Each arc chute of a 660 V switch has two side walls, which hold its parts together and keep hot gas from blowing sideways. Heights are from the switch's shaft axis, along the chute's centreline.

- Ten steel plates, 1.2 mm thick, stand radially to the axis at 10, 14.5, 19, 23.5 and 28° to each side. Each has 3 mm wide tabs centred at radii of 58 and 78 mm, to be staked over the wall.
- A 1.5 mm cover lies at 94 mm, with 6 mm tabs at the middle and 39 mm to each side.
- The housing's top is at 60 mm and has a window 68.6 mm long at this wall. Guides between 50 and 54.5 mm steady the wall's outer face.
- The same chute also hangs below the housing, where the mounting panel is 120.5 mm from the axis. It must drop out of the window there and slide away, without tools.
- Arcs inside; dust and some condensation.
- 240,000 a year.

At 240,000 a year a flat punched sheet is the cheapest wall. Vulcanised fibre, 1.5 mm thick, punches cleanly and stands arcs. It takes up damp, so it is lacquered after punching.

Slots and outline are cut in one stroke. The twenty plate slots measure 3.4 x 1.6 mm, 0.4 mm more than the tabs in length and width. At the inner row, where the plates crowd together, at least 2.8 mm of fibre remains between slots. Three longer slots take the cover.

The upper part is 90 mm long, and its shoulders rest on the housing's top. Below them a tongue 68.2 mm long enters the 68.6 mm window. It ends 44.5 mm from the axis, far enough in to pass the guides.

The top edge is at 99.5 mm. Under the housing that leaves 21 mm to the panel, and the tongue is only 15.4 mm deep, so it leaves the window before the chute touches the panel.

The model, in CadQuery:

```python
"""Chute cheek."""

import cadquery as cq

PLAY = 0.2  # the usual clearance of a moulded or punched fit
BODY_H = 120
WINDOW_L = 69
CHUTE_L = 90
CHUTE_TOP = 99.5
FIBRE_T = 1.5
CHUTE_SEAT = BODY_H / 2 - 0.1
TONGUE_UP, TONGUE_Y = 44.5, WINDOW_L / 2 - 2 * PLAY  # short, so that a lower chute comes out above the mounting panel
CHEEK = [(TONGUE_Y, TONGUE_UP), (TONGUE_Y, CHUTE_SEAT), (CHUTE_L / 2, CHUTE_SEAT), (CHUTE_L / 2, CHUTE_TOP)]
COVER_UP, COVER_TABS, COVER_TAB_W = 94, (-39, 0, 39), 6
FAN = (10, 14.5, 19, 23.5, 28)
TABS = (58, 78)
TAB_W = 3
TAB_SLOT = 1.6


def both_sides(half):
    """Completes an outline that is symmetric about x = 0."""
    return half + [(-x, y) for x, y in reversed(half) if x]


cheek = (
    cq.Workplane("XY")
    .polyline(both_sides(CHEEK))
    .close()
    .extrude(FIBRE_T / 2, both=True)
)
cheek = cheek.edges("|Z").edges("<Y").fillet(4)
cheek = cheek.edges("|Z").edges("<X or >X").fillet(0.8)

for s in (1, -1):
    for a in FAN:
        plate_slots = (
            cq.Workplane("XY")
            .transformed(rotate=(0, 0, 90 + s * a))
            .pushPoints([(r, 0) for r in TABS])
            .rect(TAB_W + 2 * PLAY, TAB_SLOT)
            .extrude(FIBRE_T, both=True)
        )
        cheek = cheek.cut(plate_slots)

cover_slots = (
    cq.Workplane("XY")
    .pushPoints([(y, COVER_UP + FIBRE_T / 2) for y in COVER_TABS])
    .rect(COVER_TAB_W + 2 * PLAY, FIBRE_T + 2 * PLAY)
    .extrude(FIBRE_T, both=True)
)

result = cheek.cut(cover_slots)
```
